Design the piece that joins a robot's flexible tail to its tubular body. The tail points straight out from the tube's axis, which is the datum.

- Body: 133 mm outside diameter, with two 6.6 mm holes 52 mm apart along the tube and an M6 tapped plate behind them.
- Tail: a 25 mm polyurethane rod. Its root end lies 70 mm from the axis. A 5 mm cross hole, parallel to the tube, lies 82 mm from the axis and takes a spring pin 36 mm long.
- Driving puts 37 N across the rod, 343 mm from the axis.
- In a landing the rod folds aside and may load the mount with 45 N m in any direction.
- The rod must be replaceable, and must not be cut where it bends.
- Wet, mud and grit. Five a year.

The landing's 45 N m governs; driving gives only 37 N x 0.277 m = 10 N m at the tube. I mill the mount from 7075 as one piece: a saddle on the tube and a round socket.

The saddle is 66 x 40 mm and 5 mm thick at its crown. Tipped round the tube, it pries on its edge 20 mm from the screws: 45 / 0.02 = 2.3 kN, shared by two M6. The socket's outside is 36 mm, which matches the pin's length and leaves 3 mm beside a 10 mm screw head.

The 25.2 mm bore lets the rod slide in and holds 30 mm of it. The wall is 5.4 mm, and 45 N m bends the socket with only about 16 MPa, even across the pin's holes. A 2 mm chamfer at the mouth takes off the square edge, but alone it would leave a 135 degree corner at each end, and these could still cut the rod where it bends most. Both corners are therefore rounded to a 2 mm radius, which takes 0.8 mm from each end of the chamfer's 2.8 mm slope. A 1 mm fillet runs round the socket's foot.

CAD program (CadQuery, mm):

```python
"""Tail mount. z = 0 is the crown of the tube's outside, 66.5 mm from its axis; z points out along the tail and x runs along the tube."""

import cadquery as cq

CLEARANCE = {2: 2.4, 2.5: 2.9, 3: 3.4, 4: 4.5, 5: 5.5, 6: 6.6, 8: 9}
HULL_R = 66.5
TAIL_BOLT_X = 26
TAIL_BASE = (66, 40)
TAIL_BASE_R = 71.5
TAIL_NOSE_D = 36
TAIL_NOSE_R = 100
WHIP_SEAT_D = 25.2
WHIP_ROOT_R = 70
TAIL_PIN = (5, 36)
TAIL_PIN_R = 82

TAIL_ROOT_FILLET = 1
TAIL_BASE_CORNER = 6
SOCKET_LEAD = 2
SOCKET_ROUND = 2  # on both corners of that chamfer, where the rod bends over them

base, nose = TAIL_BASE_R - HULL_R, TAIL_NOSE_R - HULL_R

tube = cq.Workplane("YZ", origin=(0, 0, -HULL_R)).circle(HULL_R).extrude(TAIL_BASE[0], both=True)
pin = (
    cq.Workplane("YZ", origin=(0, 0, TAIL_PIN_R - HULL_R))
    .circle(TAIL_PIN[0] / 2)
    .extrude(TAIL_NOSE_D, both=True)
)

mount = (
    cq.Workplane("XY", origin=(0, 0, -4))
    .rect(*TAIL_BASE)
    .extrude(base + 4)
    .edges("|Z")
    .fillet(TAIL_BASE_CORNER)
    .union(cq.Workplane("XY").circle(TAIL_NOSE_D / 2).extrude(nose))
    .edges(cq.selectors.NearestToPointSelector((0, 0, base)))
    .fillet(TAIL_ROOT_FILLET)
    .cut(tube)
)

# The rod's socket
mount = (
    mount.copyWorkplane(cq.Workplane("XY", origin=(0, 0, nose)))
    .hole(WHIP_SEAT_D, TAIL_NOSE_R - WHIP_ROOT_R)
    .faces(">Z")
    .edges(cq.selectors.RadiusNthSelector(0))
    .chamfer(SOCKET_LEAD)
    .faces("%CONE")
    .edges("%CIRCLE")
    .fillet(SOCKET_ROUND)
)

# Bolt holes and the cross pin
mount = (
    mount.copyWorkplane(cq.Workplane("XY", origin=(0, 0, base)))
    .pushPoints([(-TAIL_BOLT_X, 0), (TAIL_BOLT_X, 0)])
    .hole(CLEARANCE[6])
    .cut(pin)
)

result = mount
```
